One pin design is to serve two joints of a lifting boom: its pivot on the post, and the eye of its lift cylinder. Both sit between two 18 mm plates whose outer faces are 136 mm apart, with 35 mm bores.

- At the post, the pin runs in two PTFE-lined bushes, 35 mm bore and 10 mm long, close inside the plates.
- At the cylinder, a bushed eye 99 mm wide fills the gap.

The cylinder can push 62 kN at its relief pressure. The pin must not turn in the plates. An 8 mm flag plate on one end does this: an M8 screw, 34 mm off the axis, fixes it to the plate beside it, an M10 screw on the axis holds it to the pin, and a 4 mm dowel, 10.5 mm off the axis, reaches 9 mm into the pin. A cap with an M10 screw closes the other end. Outdoor use; 300 pins a year.

The cylinder joint governs. Half of 62 kN acts about 34 mm from the centre of each side's bearing length, so the bending moment is 1.07 kN m. On a 35 mm pin that is 255 MPa; shear is only 35 MPa, on the 880 mm² that the tapped holes leave at the plates' inner faces. Mild steel would yield, so I take 42CrMo4.

The diameter is 34.94 mm, which slides into the 35 mm bores and runs in the bushes. Length is 137 mm, 1 mm more than the plates span, so the cap tightens on the pin's end and does not squeeze the plates.

Both ends are tapped M10, 22 mm deep. One end also has a 4 mm dowel hole, 10 mm deep and 10.5 mm off the axis, for the flag. The pin is cut from ground bar, so turning only faces, chamfers and taps the ends, and the running surface stays as supplied. It is blackened and oiled: a plated layer would wear on the bushes.

The part in CadQuery (millimetres):

```python
"""Boom pin. Ground bar, centred on its origin and tapped at both ends."""

import cadquery as cq

PITCH = {3: 0.5, 4: 0.7, 5: 0.8, 6: 1, 8: 1.25, 10: 1.5, 12: 1.75, 16: 2}
PIN_PLAY = 0.06
END_PLAY = 1
LEAD_IN = 1
CAPS = {"Small cap": (28, 5, 6), "Medium cap": (40, 7, 8), "Large cap": (54, 8, 10)}  # diameter, thickness, screw
FLAG_T = 8
FLAG_DOWEL = (4, 16)
FLAG_DOWEL_AT = (-10.5, 0)
PIVOT_PIN = 35
BEAM_W = 100
HEEL_T = 18


def tap(part, end, d, depth):
    """Blind threads, with the core hole three pitches deeper."""
    part = part.faces(end).workplane(origin=(0, 0, 0)).hole(d, depth)
    return part.faces(end).workplane(origin=(0, 0, 0)).hole(core(d), depth + 3 * PITCH[d])


def core(d):
    return round(d - PITCH[d] + 0.001, 1)


r = (PIVOT_PIN - PIN_PLAY) / 2
z = (BEAM_W + 2 * HEEL_T + END_PLAY) / 2
screw = CAPS["Large cap"][2]

part = cq.Workplane("XY").circle(r).extrude(z, both=True).edges("%CIRCLE").chamfer(LEAD_IN)
for end in (">Z", "<Z"):
    part = tap(part, end, screw, 2 * screw + 2)

result = (
    part.faces("<Z")
    .workplane(origin=(0, 0, 0))
    .pushPoints([FLAG_DOWEL_AT])
    .hole(FLAG_DOWEL[0], FLAG_DOWEL[1] - FLAG_T + 2)
)
```
